Spacer between a drone's propeller guard and the metal strut below it; eight to an aircraft, 2,400 a year.

- The strut's top face and the guard's clamping face are parallel and 12 mm apart.
- At most places an M3 screw enters 6 mm from below and an M3 screw or stud 5 mm from above.
- At two places a single M3 stud runs right through, from above the guard into a landing leg under the strut.
- The guard bears on it through a sleeve flange 6 mm across. The strut's eye is 8.4 mm across.
- A knock pushes level with 115 N, 5.5 mm above the upper face.
- Splashes, and -29 to +49 °C.

One part must serve both kinds of place, so the M3 thread goes right through. The continuous stud needs that, and where two screws meet, 6 + 5 mm leaves 1 mm between their tips.

The pillar is turned from bar, 5 mm in diameter and 12 mm long, so it stays inside the 6 mm flange above. With the thread taken out, its section modulus is 10.7 mm³. Treated as standing free on the strut, it sees 115 x 17.5 / 10.7 = 190 MPa.

7075-T6, at 503 MPa, leaves a factor of 2.7 for harder knocks; 6061-T6 would leave about 1.5. Both ends have a 0.3 mm chamfer, so that no burr holds the faces apart.

The part in CadQuery (millimetres):

```python
"""Ring standoff."""

import cadquery as cq

POST_D, POST_CHAMFER = 5, 0.3
STANDOFF_L = 12

result = (
    cq.Workplane("XY")
    .circle(POST_D / 2)
    .extrude(STANDOFF_L)
    .edges("%CIRCLE")
    .chamfer(POST_CHAMFER)
    .faces(">Z")
    .workplane(origin=(0, 0, STANDOFF_L))
    .hole(3)
)
```
